Close one side of a robot's control box. The box's wrap-around shell is 198 mm deep and 299 mm high outside, with 3 mm corner radii, and has 18 mm lips along the top and bottom of its open front. Positions are depth from the back and height from the bottom.

- A snap-in filter fan, 0.42 kg, needs a 125 mm square opening at (76, 219); its frame is 146 mm square.
- Users reach two terminals through an opening of 120 × 70 mm at (91, 53). Its removable cover has M4 screws at depths 24 and 158, heights 19 and 87, and at depth 91, heights 12 and 94.
- The door's seal presses on the front, in a strip 5 to 15 mm in from this side's outer face.
- The door's quarter-turn lock catches behind the front: its tongue, 20 mm high, bears at depth 196.5 and height 150, and reaches to 10 mm from this side's outer face.

The panel joins the shell permanently. Indoor use, visible, 1,000 a year.

One sheet of 1.5 mm DC01 does it, laser-cut and folded once. It welds to the shell without a frame, and at 1,000 a year a press tool for these openings wouldn't pay.

The outline repeats the shell's, 198 × 299 mm with 3 mm corners, so the weld can be ground flush. The front edge is folded inward by 18 mm. That carries the door seal's strip, which ends 15 mm in, gives the lock's tongue 8 mm to hold on, and stiffens the panel's free edge.

The fold is 262 mm high, so it stops 0.5 mm short of the shell's lips at top and bottom. A 0.5 mm relief slot at each end keeps the bend from tearing the sheet. Left open, the slots and the gaps between fold and lips would let dust past the door's seal, which crosses them. So when the panel is welded in, both are welded shut, 18 mm along the front and 5.5 mm along the side, and ground flush. That sets their width: a 2 mm gap is wider than the sheet is thick, and its edges would burn back before the weld bridged it.

The fan's square opening, the terminal opening with 3 mm corners and six 4.5 mm screw holes are cut in the same laser run. Between the two openings 68.5 mm of sheet remains.

The model, in CadQuery:

```python
"""Near side panel, on the left as seen from the box's open front. x is the depth from the back and z the height from the bottom;
y = 0 is the middle of the box, so the outer face lies at y = -230."""

import math

import cadquery as cq

CLEAR = {3: 3.4, 4: 4.5, 5: 5.5, 6: 6.6, 8: 8.5}
BOX_DEPTH = 198
BOX_WIDTH = 460
BOX_HEIGHT = 299
BOX_SHEET, BOX_BEND, BOX_LIP = 1.5, 1.5, 18
GRILLE_HOLE = 125
GRILLE_AT = (76, 219)
BLANK_HOLE = (120, 70)
BLANK_SCREWS = (134, 68)
BLANK_AT = (91, 53)

BOX_TURN = BOX_SHEET + BOX_BEND  # outer radius of its bends
BLANK_SCREW_SPOTS = [(BLANK_AT[0] + i * BLANK_SCREWS[0] / 2, BLANK_AT[1] + k * (BLANK_SCREWS[1] / 2 + 7 * (i == 0))) for i in (-1, 0, 1) for k in (-1, 1)]
WELD_GAP = 0.5  # from the fold to the shell's lips, and the width of the bend reliefs: both are welded shut under the door's seal
SIDE_FLANGE = BOX_HEIGHT - 2 * BOX_LIP - 2 * WELD_GAP

INNER_Y = -BOX_WIDTH / 2 + BOX_SHEET

blank = (
    cq.Workplane("XZ", origin=(BLANK_AT[0], INNER_Y, BLANK_AT[1]))
    .rect(*BLANK_HOLE)
    .extrude(BOX_SHEET)
    .edges("|Y")
    .fillet(3)
)

# the flat face, up to the bend of its front flange
panel = (
    cq.Workplane("XZ", origin=(0, INNER_Y, 0))
    .rect(BOX_DEPTH, BOX_HEIGHT, centered=False)
    .extrude(BOX_SHEET)
    .edges("|Y")
    .fillet(BOX_TURN)
    .pushPoints([(BOX_DEPTH, BOX_HEIGHT / 2)])
    .rect(2 * BOX_TURN, SIDE_FLANGE)
    .cutBlind(BOX_SHEET)
    .pushPoints([(BOX_DEPTH, BOX_HEIGHT / 2 + way * (SIDE_FLANGE + WELD_GAP) / 2) for way in (-1, 1)])
    .slot2D(2 * BOX_TURN + 5, WELD_GAP)  # bend reliefs
    .cutBlind(BOX_SHEET)
    .pushPoints([GRILLE_AT])
    .rect(GRILLE_HOLE, GRILLE_HOLE)
    .cutBlind(BOX_SHEET)
    .pushPoints(BLANK_SCREW_SPOTS)
    .circle(CLEAR[4] / 2)
    .cutBlind(BOX_SHEET)
    .cut(blank)
)

# the front flange, bent up at the sheet's edge
c45 = math.sqrt(0.5)
flange = (
    cq.Workplane("XY", origin=(BOX_DEPTH - BOX_TURN, -BOX_WIDTH / 2, BOX_HEIGHT / 2))
    .moveTo(0, 0)
    .threePointArc((BOX_TURN * c45, BOX_TURN * (1 - c45)), (BOX_TURN, BOX_TURN))
    .lineTo(BOX_TURN, BOX_LIP)
    .lineTo(BOX_BEND, BOX_LIP)
    .lineTo(BOX_BEND, BOX_TURN)
    .threePointArc((BOX_BEND * c45, BOX_TURN - BOX_BEND * c45), (0, BOX_SHEET))
    .close()
    .extrude(SIDE_FLANGE / 2, both=True)
)

result = panel.union(flange)
```
